A 2.9 kg hand-launched drone lands on its belly, on grass or stubble. We need a wear strip under the front of its thin nylon pod, one per aircraft, 100 a year.

Measure x aft from the nose tip and z up from the ground line. The belly lies at z 4.5 at x 100, z 1.5 from x 155 to 210, and z 3 at x 304. Across the pod it is almost flat: 15 mm from the centreline it has risen about 0.6 mm at the front and 0.1 mm at the rear. The nose comes off at x 100, and another strip starts at x 306; stay between x 105 and 305. Drain holes of 4 mm, 18 mm either side of the centreline at x 204 and 298, must stay open. A glued pod seam crosses at x 210.

A hard landing is 10 g, or 285 N. The strip should be replaceable when worn.

The strip has to follow a gently curved belly, spread 285 N and leave the drains open. Sintered PA12 takes the pod's curve without a tool. It is printed standing on its long edge, so that the curve lies in the layers.

It runs from x 115 to 302 and bridges the pod seam. Its width of 30 mm ends 1 mm short of the drain holes. Over 187 × 30 mm, 285 N is only about 0.05 MPa, so nothing is crushed where soft ground bears along the whole strip. But 1.3 mm of nylon bends too easily to spread a knock from a single stone or hard clod; there the pod's skin and frames must take it. Thickness serves wear, not strength. The outer face lies 1.4 mm outside the pod and the inner face 0.1 mm outside it, which leaves 1.3 mm of nylon and a film of glue. Glue needs no holes in the thin pod. It must be a contact adhesive that stays rubbery, so that a worn strip can be warmed and peeled off; a hard epoxy could tear the pod's 0.8 mm skin. The 8 mm corner radii give stubble no sharp corner to lift. A square front edge, though, would be a step of 1.4 mm that meets stubble head-on as the drone slides. So a bevel on the outer face, about 4 mm long, leaves 0.4 to 0.6 mm of nylon along the front, least in the middle, which with the glue is a step of 0.5 to 0.7 mm. A single flat straight across would run out at the corners, where the belly rises and the edge turns aft. A second and a third flat therefore carry the bevel round them; they leave 0.6 to 0.8 mm there and run out into the sides.

The part in CadQuery (millimetres):

```python
"""Belly skid."""

import math
import cadquery as cq

POD = [
    (0, 14, 54, 82, 68, 2, 2),
    (8, 24, 44, 93, 68, 2, 2),
    (25, 39, 30, 112, 69, 2.1, 2.1),
    (50, 53, 17, 134, 71, 2.3, 2.2),
    (75, 62, 9, 151, 73, 2.5, 2.4),
    (100, 67.5, 4.5, 163, 75, 2.7, 2.5),
    (155, 71, 1.5, 180, 82, 2.7, 2.9),
    (210, 72, 1.5, 195, 90, 2.7, 3.2),
    (304, 71, 3, 217, 103, 3.1, 3.6),
    (355, 70, 6, 227, 106, 3.4, 3.8),
    (404, 67, 10, 231, 106, 3.5, 3.8),
    (455, 57, 17, 224, 104, 3.5, 3.8),
    (504, 40, 26, 213, 102, 3.5, 3.6),
    (540, 23, 35, 206, 102, 3.2, 3.2),
    (563, 10, 44, 202, 102, 3, 3),
]
SEAMS = (100, 210, 304, 404, 504, 615)
SKID_X = (115, 302)
SKID_W = 30
SKID_T = 1.4
SKID_R = 8
SKID_BEVEL, SKID_EDGE = 4, 0.4  # length of the front bevel, and the least nylon that it leaves at the front


def blend(rows, at):
    """The row at a station, on curves that pass through the given rows and never overshoot them."""
    rates = [[(v - u) / (b[0] - a[0]) for u, v in zip(a, b)] for a, b in zip(rows, rows[1:])]
    slopes = [rates[0], *([2 * p * q / (p + q) if p * q > 0 else 0 for p, q in zip(a, b)] for a, b in zip(rates, rates[1:])), rates[-1]]
    k = min(max(sum(r[0] <= at for r in rows) - 1, 0), len(rows) - 2)
    h = rows[k + 1][0] - rows[k][0]
    t = (at - rows[k][0]) / h
    return [(1 + 2 * t) * (1 - t) ** 2 * a + t * (1 - t) ** 2 * h * p + t * t * (3 - 2 * t) * b + t * t * (t - 1) * h * q for a, b, p, q in zip(rows[k], rows[k + 1], slopes[k], slopes[k + 1])]


def stations(first, last, count):
    return [first + (last - first) * (k / count) for k in range(count + 1)]


def hull_point(rows, x, angle, depth):
    """The point of a hull's section at an angle from +y, a depth under its surface."""
    c, s = math.cos(math.radians(angle)), math.sin(math.radians(angle))

    def surface(at):
        _, half, bottom, top, mid, above, below = blend(rows, at)
        high, n = (top - mid, above) if s > 0 else (mid - bottom, below)
        r = (abs(c) ** n + abs(s) ** n) ** (-1 / n)
        normal = cq.Vector(0, math.copysign(abs(c) ** (n - 1), c) / half, math.copysign(abs(s) ** (n - 1), s) / high)
        return cq.Vector(at, half * r * c, mid + high * r * s), normal.normalized()

    point, normal = surface(x)
    slope = (surface(x + 0.5)[0] - surface(x - 0.5)[0]).dot(normal)
    return point - normal * (depth * math.hypot(1, slope))


def hull_section(rows, x, depth):
    points = [hull_point(rows, x, -90 + 360 * k / 28, depth) for k in range(28)]
    return cq.Wire.assembleEdges([cq.Edge.makeSpline(points, periodic=True, parameters=list(range(29)))])


def hull(rows, places, depth):
    return cq.Workplane(obj=cq.Solid.makeLoft([hull_section(rows, x, depth) for x in places]))


def pod_body(depth):
    return hull(POD, stations(SEAMS[0] - 4, POD[-1][0] - max(depth, 0), 20), depth)


def skid_strip(first, last):
    """Three flats bevel its outer face, one at the front and one at each front corner, so that stubble slides under."""
    edge, end = hull_point(POD, first, -90, -0.1 - SKID_EDGE), hull_point(POD, first + SKID_BEVEL, -90, -SKID_T)
    lean, corner = math.degrees(math.atan2(edge.z - end.z, SKID_BEVEL)), SKID_W / 2 - SKID_R
    skid = (
        cq.Workplane("XY", origin=((first + last) / 2, 0, -5))
        .rect(last - first, SKID_W)
        .extrude(30)
        .edges("|Z")
        .fillet(SKID_R)
        .intersect(pod_body(-SKID_T))
        .cut(pod_body(-0.1))
    )
    flat = (
        cq.Workplane("XY")
        .box(40, 40, 10, centered=(True, True, False))
        .translate((0, 0, -10))
        .rotate((0, 0, 0), (0, 1, 0), lean)
        .translate((-SKID_R, 0, 0))
    )
    for y, turn in ((0, 0), (corner, -45), (-corner, 45)):
        skid = skid.cut(flat.rotate((0, 0, 0), (0, 0, 1), turn).translate((first + SKID_R, y, edge.z)))
    return skid


result = skid_strip(*SKID_X)
```
